Laid on 48 open tubes, this body brings an acid line into each and draws the air out through one G1/8 port at its +x end, at up to 0.8 bar below ambient. From its middle the tubes stand 8 by 6 at 36 mm pitch, with 28 mm mouths up to 1 mm out of place; each place takes a 2.4 mm steel needle round a 1.6 mm line, and a renewable rubber disc, 32 mm across, 2.5 mm thick and bored 9.6 mm. A 6 mm cover closes the top, with M3 threads at x = ±152, ±108, ±36, y = ±108, at x = 152, y = 0, ±72, and at x = -152, y = ±36, ±72, and lines enter through it at (-122, ±72). The covered lid parks upright on its -x end in a slot of 24.3 x 234.5 mm with a closed floor, where stray acid must be drainable; a missing tube may cost 6 L/min, and 25 are made a year.

The acid touches everything here, so the body is PP, milled from plate to 320 x 230 x 18 mm; with its cover it just enters the slot.

Each tube gets a recess whose lead-in narrows to a 30 mm throat, which centres the mouth within 1 mm. The disc buttons on a 13.5 mm peg with a 10 mm neck, and pulls off by hand. The needle is pressed 5 mm into the peg, against a shoulder.

Above lies a grid of 18 mm channels for lines and air, with lands between them that carry the cover. Each tube's air hole is 0.8 mm: 0.50 mm² passes about 5 L/min at most. It opens on a stub 5 mm above the channels' floor, so shallow stray liquid can't run back through it into a sample. The port's passage reaches 2 mm below that floor and draws the liquid off.

Parked upright, what remains runs into a V-shaped sump, which holds 18 mL below the air holes. A plug in the foot would face the slot's closed floor: the acid would gather but couldn't be let out there, and one person would have to hold the lid about 100 mm up over a dish while another unscrewed the plug. So the sump drains through the needle face, by a 49th needle at (-137.8, -72), under a push-on EPDM cap 5 mm across, which the vacuum holds on. The needle stands 22.2 mm above the foot and the slot's wall there rises 16 mm, which leaves 3.7 mm under the cap. To drain the parked lid, one person in acid-proof gloves and visor lifts the tube rack away, pulls off the cap, and draws the acid off with a 50 mL PP syringe and a short hose pushed on the needle; what drips meanwhile falls into the 88 mL tray beside the slot. The cap must be back on before the next vacuum, as the open needle's 2.5 mm² would pass about 25 L/min. An O-ring groove runs inside the 19 screws.

The model, in CadQuery, which is of the body alone:

```python
"""Lid body."""

import math
import cadquery as cq

CLEAR = {3: 3.4, 4: 4.5, 5: 5.5}
DRILL_POINT = 118
EDGE, SMALL_EDGE = 0.5, 0.3  # edge breaks and lead-ins
ALONG, ACROSS = 8, 6
TUBE_PITCH = 36
CAP_BORE = 6.35
LID_L = 320
LID_W = 230
LID_R = 5
BODY_T = 18
TUBES = [(TUBE_PITCH * (i - (ALONG - 1) / 2), TUBE_PITCH * (j - (ACROSS - 1) / 2)) for j in range(ACROSS) for i in range(ALONG)]
RECESS_D, RECESS_DEPTH = 33, 6
THROAT_D = 30  # each recess's lead-in runs on to a throat that centres the tube's mouth; the seal's rim lies behind it
THROAT_LEAD_IN = (RECESS_D - THROAT_D) / 2 + EDGE
SEAL_T = 2.5
SEAL_RELIEF = 1
PEG_D, PEG_NECK_D, PEG_GROOVE_W, PEG_Z = 13.5, 10, 2.2, 1
SEAL_BACK = RECESS_DEPTH - SEAL_RELIEF
SEAL_FACE = SEAL_BACK - SEAL_T
NEEDLE_D = 2.4
NEEDLE_WALL = 0.3
NEEDLE_BORE = NEEDLE_D - 2 * NEEDLE_WALL
NEEDLE_HOLE, NEEDLE_SEAT, REAMER_ROOM = 2.352, 6, 0.5  # undersize 3/32 in reamer; the needle is pressed in against a shoulder, behind which the body grips the line
LINE_GRIP = 1.45  # holds an inner line at its needle; it is no vacuum seal, as the vent joins its two sides
LINE_FLARE = 2.5
VENT_D, VENT_BACK_D, VENT_BACK_DEPTH, VENT_OFFSET = 0.8, 1.2, 9, 3.4  # a restrictor: an open place costs 5 L/min at most
STUB_D, STUB_H = 4, 5  # each vent opens on a stub, high above the floor, which the vacuum port drains
BRANCH_W, CHAMBER_FLOOR = 18, 9.5  # the vacuum chamber is a grid with one level floor, whose lands carry the cover
BRANCH_R, BRANCH_SPAN = (BRANCH_W - STUB_D) / 4, TUBE_PITCH * (ACROSS - 1)
BRANCH_L = BRANCH_SPAN + 2 * BRANCH_R
BRANCHES = [(x + VENT_OFFSET, 0) for x, _ in TUBES[:ALONG]]
TRUNK_Y, TRUNK_W = 72, 18
TRUNK_L = TUBE_PITCH * (ALONG - 1) + BRANCH_W
SUMP_X = -139  # with the lid parked, the lowest branch falls to the drain from both ends, and holds 18 mL below its vents
DRAIN_Y = -72  # the drain is a capped needle between two recesses, above the parking slot's wall
LID_CORD = (292, 193, 11)
CORD_GROOVE_W = 2.8
CORD_GROOVE_H = 1.5
LID_SCREW_X, LID_SCREW_Y = 152, 108
LID_SCREWS = [*[(LID_SCREW_X, y) for y in (-72, 0, 72)], *[(-LID_SCREW_X, y) for y in (-72, -36, 36, 72)],
              *[(x, s * LID_SCREW_Y) for s in (-1, 1) for x in (-LID_SCREW_X, -108, -36, 36, 108, LID_SCREW_X)]]
LID_CAP_DEPTH = 3.5
PORT_Y, PORT_Z = -28, 10
PORT_D = 9.728
PORT_DRILL = 8.8
PORT_THREAD = 8.5
PORT_DEPTH = 11
PASSAGE_D = 5
PASSAGE_DEPTH = 28
PORT_MOUTH = cq.Location((LID_L / 2, PORT_Y, PORT_Z), (0, 90, 0))


def point_of(d):
    """Height of a drill's point."""
    return d / 2 / math.tan(math.radians(DRILL_POINT / 2))


def revolved(*profile):
    """A solid about Z from (radius, z) corners."""
    return cq.Workplane("XZ").polyline(profile).close().revolve(360, (0, 0), (0, 1))


def drilled(d, depth):
    return revolved((0, 0), (d / 2, 0), (d / 2, -depth), (0, -depth - point_of(d)))


def rounded(length, width, radius, high):
    """A slab above z = 0 with rounded corners."""
    return cq.Workplane().box(length, width, high, centered=(True, True, False)).edges("|Z").fillet(radius)


def grown(outline, by):
    """Length, width and corner radius of a rounded rectangle, moved outward."""
    length, width, radius = outline
    return length + 2 * by, width + 2 * by, radius + by


def band(middle, width, high):
    """A strip above z = 0 along a rounded rectangle: a groove, or a cord's blank."""
    return rounded(*grown(middle, width / 2), high).cut(rounded(*grown(middle, -width / 2), high))


def flare():
    """A drill's point, as the mouth of a line's hole."""
    return revolved((0, 0), (LINE_FLARE / 2, 0), (0, -point_of(LINE_FLARE)))


def at(tool, points, z=0):
    """Copies of a tool at points on one level."""
    return cq.Workplane(origin=(0, 0, z)).pushPoints(points).eachpoint(lambda place: tool.val().moved(place), True)


def vents():
    """Each tube's air hole lies beside its needle, above it when the lid is parked."""
    return [(x + VENT_OFFSET, y) for x, y in TUBES]


def branch():
    """One branch: a lane on each side of its stubs, of which the outer two stand against the end walls."""
    side, end, stub = BRANCH_W / 2, BRANCH_SPAN / 2, STUB_D / 2
    lane = side - BRANCH_R
    return (
        cq.Workplane()
        .moveTo(-side, -end)
        .lineTo(-side, end)
        .threePointArc((-lane, end + BRANCH_R), (-stub, end))
        .threePointArc((0, end - stub), (stub, end))
        .threePointArc((lane, end + BRANCH_R), (side, end))
        .lineTo(side, -end)
        .threePointArc((lane, -end - BRANCH_R), (stub, -end))
        .threePointArc((0, -end + stub), (-stub, -end))
        .threePointArc((-lane, -end - BRANCH_R), (-side, -end))
        .close()
        .rarray(1, TUBE_PITCH, 1, ACROSS - 2)
        .circle(stub)
        .extrude(BODY_T)
    )


def sump():
    """The lowest branch's outer lane, widened toward the drain."""
    lane = BRANCHES[0][0] - BRANCH_W / 2 + BRANCH_R
    vee = (
        cq.Workplane(origin=(0, 0, CHAMBER_FLOOR))
        .polyline([(lane, BRANCH_SPAN / 2), (SUMP_X + BRANCH_R, DRAIN_Y), (lane, -BRANCH_SPAN / 2)])
        .close()
        .offset2D(BRANCH_R)
        .extrude(BODY_T)
    )
    inner_side = cq.Workplane(origin=(lane, 0, CHAMBER_FLOOR)).box(BRANCH_W, LID_W, BODY_T, centered=(False, True, False))
    return vee.cut(inner_side)


r, throat, peg, neck, hole, head = RECESS_D / 2, THROAT_D / 2, PEG_D / 2, PEG_NECK_D / 2, NEEDLE_HOLE / 2, SEAL_BACK - PEG_GROOVE_W

body = rounded(LID_L, LID_W, LID_R, BODY_T).faces("|Z").edges().chamfer(EDGE)

# vacuum chamber
trunks = (
    cq.Workplane(origin=(0, 0, CHAMBER_FLOOR))
    .pushPoints([(VENT_OFFSET, s * TRUNK_Y) for s in (-1, 1)])
    .rect(TRUNK_L - BRANCH_W, TRUNK_W)  # each trunk ends within the outer branches
    .extrude(BODY_T)
)
body = (
    body.cut(at(branch(), BRANCHES, CHAMBER_FLOOR))
    .cut(trunks)
    .cut(sump())
    .cut(at(rounded(BRANCH_W, BRANCH_L, BRANCH_R, BODY_T), BRANCHES, CHAMBER_FLOOR + STUB_H))
)

# recess round the seal's peg, the needle's seat and the line's grip
recess = revolved(
    (0, 0), (r + EDGE, 0), (throat, THROAT_LEAD_IN), (throat, SEAL_FACE), (r, SEAL_FACE), (r, RECESS_DEPTH),
    (peg, RECESS_DEPTH), (peg, SEAL_BACK), (neck, SEAL_BACK), (neck, head), (peg, head),
    (peg, PEG_Z + SMALL_EDGE), (peg - SMALL_EDGE, PEG_Z), (hole + SMALL_EDGE, PEG_Z), (hole, PEG_Z + SMALL_EDGE), (hole, NEEDLE_SEAT),
    (LINE_GRIP / 2, NEEDLE_SEAT), (LINE_GRIP / 2, CHAMBER_FLOOR), (0, CHAMBER_FLOOR),
)
reamer_room = drilled(NEEDLE_BORE, REAMER_ROOM).rotate((0, 0, 0), (1, 0, 0), 180)
body = body.cut(at(recess, TUBES)).cut(at(reamer_room, TUBES, NEEDLE_SEAT))

body = body.cut(band(LID_CORD, CORD_GROOVE_W, CORD_GROOVE_H).translate((0, 0, BODY_T - CORD_GROOVE_H)))
body = body.cut(at(flare(), TUBES, CHAMBER_FLOOR))

body = body.cut(at(drilled(VENT_BACK_D, VENT_BACK_DEPTH), vents(), CHAMBER_FLOOR + STUB_H))
body = body.cut(
    cq.Workplane(origin=(0, 0, CHAMBER_FLOOR + STUB_H)).pushPoints(vents()).circle(VENT_D / 2).extrude(-BODY_T)
)

underside = cq.Workplane(cq.Plane(origin=(0, 0, 0), xDir=(1, 0, 0), normal=(0, 0, -1)))
body = (
    body.copyWorkplane(underside)
    .pushPoints([(x, -y) for x, y in LID_SCREWS])
    .cboreHole(CLEAR[3], CAP_BORE, LID_CAP_DEPTH)
)

# seat of the drain's needle, and its way out of the sump
drain = revolved(
    (0, 0), (hole + SMALL_EDGE, 0), (hole, SMALL_EDGE), (hole, NEEDLE_SEAT), (NEEDLE_BORE / 2, NEEDLE_SEAT),
    (NEEDLE_BORE / 2, CHAMBER_FLOOR), (0, CHAMBER_FLOOR),
)
body = body.cut(drain.translate((SUMP_X + NEEDLE_D / 2, DRAIN_Y, 0)))

port = (
    cq.Workplane()
    .circle(PORT_D / 2)
    .extrude(-PORT_THREAD)
    .union(drilled(PORT_DRILL, PORT_DEPTH))
    .union(drilled(PASSAGE_D, PASSAGE_DEPTH))
)
body = body.cut(cq.Workplane(obj=port.val().moved(PORT_MOUTH)))

result = body
```
